A motor's encoder needs a closed cover that also holds its signal connector. Measure from the front joint face on the axis, z rearward.

- It fits over a spigot of 74.96 mm, 2.5 mm long, with an O-ring of 1.5 mm cord in the joint.
- Four M3 screws at (25, 40) and its quarter turns hold it; their threads begin 10 mm ahead of the joint.
- Inside, a 62 mm board stack reaches z = 19, and loose leads reach z = 21.
- The connector looks along +y, centred at x = −16.5, z = 13.5. It has a 24 mm square flange on a 1 mm rubber gasket, M2.5 screws on an 18 mm square that reach 3.2 mm into the cover, and a 12 mm body with solder cups below.
- The room behind the joint is 44 mm long.
- Hose spray and dust, IP67; cable tugs and parcel knocks.
- Yearly number: 20,000.

The cover must be tight, take threads and stand knocks, so it is die-cast in A380. The cup is 26 mm long with a 2.5 mm end wall, which leaves 2.5 mm behind the leads. Its walls lean by 1.5° for the die.

At the joint a 75 mm bore fits the spigot, and a recess 1.15 mm deep squeezes the O-ring by 23 %. That recess is 79 mm across, almost as wide as the barrel. A flange 5 mm thick and 84 mm across backs it with 2.5 mm of metal and carries the screw ears.

The connector sits on a flat pad, milled 43 mm from the axis, over a 17 mm hole that a slide forms. Its M2.5 threads are 4 mm deep. With their drill points the holes still end more than 1 mm above the inside, so no screw opens a leak. The pad blends into the barrel with a radius of 2.5 mm on both sides.

The model, in build123d:

```python
"""Encoder cover."""

from functools import cache
from math import cos, hypot, radians, sin, sqrt, tan
from build123d import *

COVER_L = 26
STOCK, DRAFT, CORE_DRAFT = 0.5, 1, 2                # die castings: machining stock, outer and inner draft
GLAND_DEPTH = 1.15
GLAND_W = 2
NECK_R, NECK_PILOT_D, NECK_PILOT_L = 42, 75, 2.5
EAR_TOP, EAR_IN, EAR_OUT = 44.5, 11, 28.5
COVER_SCREW_AT = (25, 40)
COVER_SCREW_HOLE = 3.4
COVER_R, COVER_FLANGE_T, COVER_WALL, COVER_EDGE_R = 39.75, 5, 2.5, 1.5
COVER_FLANGE_R = 0.6
SIGNAL_BLEND_R = 2.5
SIGNAL_PAD, SIGNAL_PAD_TOP, SIGNAL_OFFSET, SIGNAL_POCKET_D = 24, 43, 16.5, 17
SIGNAL_AT = 13.5
SIGNAL_HOLES = 18


def turn(point, angle):
    """A point (with its corner radius, if it has one) turned about the origin."""
    a = radians(angle)
    return (point[0] * cos(a) - point[1] * sin(a), point[0] * sin(a) + point[1] * cos(a), *point[2:])


def around(points, count):
    """The points repeated at even angles about the origin."""
    return [turn(p, k * 360 / count) for k in range(count) for p in points]


def lean(length, angle):
    return length * tan(radians(angle))


def round_corners(sketch, corners):
    """The sketch's face with a fillet at each corner given as (x, y, radius)."""
    face = sketch.face()
    for radius in {c[2] for c in corners if len(c) > 2}:
        spots = [c for c in corners if c[2:] == (radius,)]
        face = face.fillet_2d(radius, [v for v in face.vertices() if any(hypot(v.X - c[0], v.Y - c[1]) < 1e-4 for c in spots)])
    return face if face.normal_at().Z > 0 else -face


def outline(corners, plane=Plane.XY):
    """A polygon; a corner is (x, y) or (x, y, radius)."""
    with BuildSketch() as sketch:
        Polygon(*[c[:2] for c in corners], align=None)
    return plane * round_corners(sketch.sketch, corners)


def section(corners):
    """Half a section through the axis; a corner is (r, z) or (r, z, radius)."""
    return outline(corners, Plane.XZ)


def level(z, way=1):
    """A plane square to the axis that looks along +z or -z."""
    return Plane((0, 0, z), x_dir=(1, 0, 0), z_dir=(0, 0, way))


def radial(x, y, z):
    """A plane that looks outward along y, as the connector's pad does."""
    return Plane((x, y, z), x_dir=(0, 0, 1), z_dir=(0, 1, 0))


def neck_outline():
    """The flange's outline: a circle with four screw ears."""
    ear = [(EAR_OUT, sqrt(NECK_R ** 2 - EAR_OUT ** 2), 1), (EAR_OUT, EAR_TOP, 2.5),
           (EAR_IN + 2, EAR_TOP, 2), (EAR_IN, sqrt(NECK_R ** 2 - EAR_IN ** 2), 1)]
    corners = around(ear, 4)
    with BuildSketch() as sketch:
        with BuildLine():
            for k, (a, b) in enumerate(zip(corners, corners[1:] + corners[:1])):
                if k % 4 == 3:
                    RadiusArc(a[:2], b[:2], -NECK_R)
                else:
                    Line(a[:2], b[:2])
        make_face()
    return round_corners(sketch.sketch, corners)


def disc(diameter, plane=Plane.XY):
    with BuildSketch() as sketch:
        Circle(diameter / 2)
    return plane * sketch.sketch.face()


def pad(width, height, radius, plane=Plane.XY):
    with BuildSketch() as sketch:
        RectangleRounded(width, height, radius)
    return plane * sketch.sketch.face()


def drafted(face, height, angle):
    """The face drawn up along its normal, with its sides leaning in by the angle."""
    with BuildPart() as prism:
        extrude(face, height)
        draft([f for f in prism.faces() if abs(f.normal_at().dot(face.normal_at())) < 0.5], Plane(face), angle)
    return prism.part


def tapped_hole(d, pitch, thread, drilled, plane):
    """A blind tapped hole that enters against the plane's normal: thread, tap drill and drill point."""
    core = (d - pitch) / 2
    with BuildPart() as hole:
        revolve(section([(0, 1), (d / 2, 1), (d / 2, -thread), (core, -thread), (core, -drilled),
                         (0, -drilled - lean(core, 20))]), Axis.Z)
    return plane.location * hole.part


def square(pitch):
    return around([(pitch / 2, pitch / 2)], 4)


COVER_SCREWS = around([COVER_SCREW_AT], 4)
SIGNAL_TAP = (2.5, 0.45, 4, 4.9)


def gland(r, z, way):
    """An O-ring's recess in the mouth of a bore of radius r at z; the bore runs on along way."""
    return [(r + GLAND_W, z), (r + GLAND_W, z + way * GLAND_DEPTH), (r + 0.3, z + way * GLAND_DEPTH), (r, z + way * (GLAND_DEPTH + 0.3))]


NECK_FACE_R = 54
SIGNAL_SCREWS = [(x - SIGNAL_OFFSET, SIGNAL_AT + z) for x, z in square(SIGNAL_HOLES)]


@cache
def signal_pocket():
    """What the die's slide takes out of the encoder receptacle's pad."""
    with BuildPart() as pocket:
        add(drafted(disc(SIGNAL_POCKET_D, radial(-SIGNAL_OFFSET, SIGNAL_PAD_TOP + 2, SIGNAL_AT).reverse()), 23, CORE_DRAFT))
    return pocket.part


def pad_blend(x, way, barrel_r, z):
    """The section at z of the blend between the barrel and a side of the pad, which stands at x and looks along way."""
    r, sunk = SIGNAL_BLEND_R, 0.05
    centre = Vector(x + way * (r - sunk), sqrt((barrel_r + r - sunk) ** 2 - (x + way * (r - sunk)) ** 2))
    on_pad, on_barrel = Vector(-way * r, 0), -r * centre.normalized()
    arc = [centre + v + Vector(0, 0, z) for v in (on_pad, r * (on_pad + on_barrel).normalized(), on_barrel)]
    root = centre + (on_pad + on_barrel) * 1.3 + Vector(0, 0, z)
    return Wire([Edge.make_three_point_arc(*arc), Edge.make_line(arc[2], root), Edge.make_line(root, arc[0])])


@cache
def cover_casting():
    """The encoder cover as it leaves the die, before the slide's pocket."""
    parting, room = -STOCK, NECK_PILOT_D / 2 - 0.3
    with BuildPart() as casting:
        revolve(section([(0, parting), (COVER_R + 0.15, parting), (COVER_R + 0.15 - lean(COVER_L, 1.5), COVER_L, COVER_EDGE_R), (0, COVER_L)]), Axis.Z)
        flange = drafted(level(parting) * neck_outline(), COVER_FLANGE_T - parting, DRAFT)
        add(flange.fillet(COVER_FLANGE_R, flange.edges().group_by(Axis.Z)[-1]))
        left, right, top = -SIGNAL_OFFSET - SIGNAL_PAD / 2 - 0.4, -SIGNAL_OFFSET + SIGNAL_PAD / 2 + 0.4, SIGNAL_PAD_TOP + STOCK + 0.4
        add(drafted(outline([(left, 20), (right, 20), (right, top, 1), (left, top, 1)], level(parting)), COVER_L - parting, DRAFT))
        # the pad blends into the barrel on both sides
        for x, way in ((left, -1), (right, 1)):
            add(Solid.make_loft([pad_blend(x - way * lean(z - parting, DRAFT), way, COVER_R + 0.15 - lean(z - parting, 1.5), z)
                                 for z in (parting, COVER_L - COVER_EDGE_R)], ruled=True))
        revolve(section([(0, parting), (room, parting), (room - lean(COVER_L - COVER_WALL, 1.5), COVER_L - COVER_WALL, 1.5), (0, COVER_L - COVER_WALL)]),
                Axis.Z, mode=Mode.SUBTRACT)
    return casting.part


COVER_BORE = [*gland(NECK_PILOT_D / 2, 0, 1), (NECK_PILOT_D / 2, NECK_PILOT_L + 0.4), (NECK_PILOT_D / 2 - 1, NECK_PILOT_L + 0.4)]

with BuildPart() as cover:
    add(cover_casting())
    add(signal_pocket(), mode=Mode.SUBTRACT)
    revolve(section([(NECK_FACE_R + 2, 0), *COVER_BORE, (0, COVER_BORE[-1][1]), (0, -5), (NECK_FACE_R + 2, -5)]), Axis.Z, mode=Mode.SUBTRACT)
    extrude(pad(40, SIGNAL_PAD + 4, 1, radial(-SIGNAL_OFFSET, SIGNAL_PAD_TOP, SIGNAL_AT)), 5, mode=Mode.SUBTRACT)
    with Locations(*COVER_SCREWS):
        Hole(COVER_SCREW_HOLE / 2)
    add([tapped_hole(*SIGNAL_TAP, radial(x, SIGNAL_PAD_TOP, z)) for x, z in SIGNAL_SCREWS], mode=Mode.SUBTRACT)

result = cover.part
```
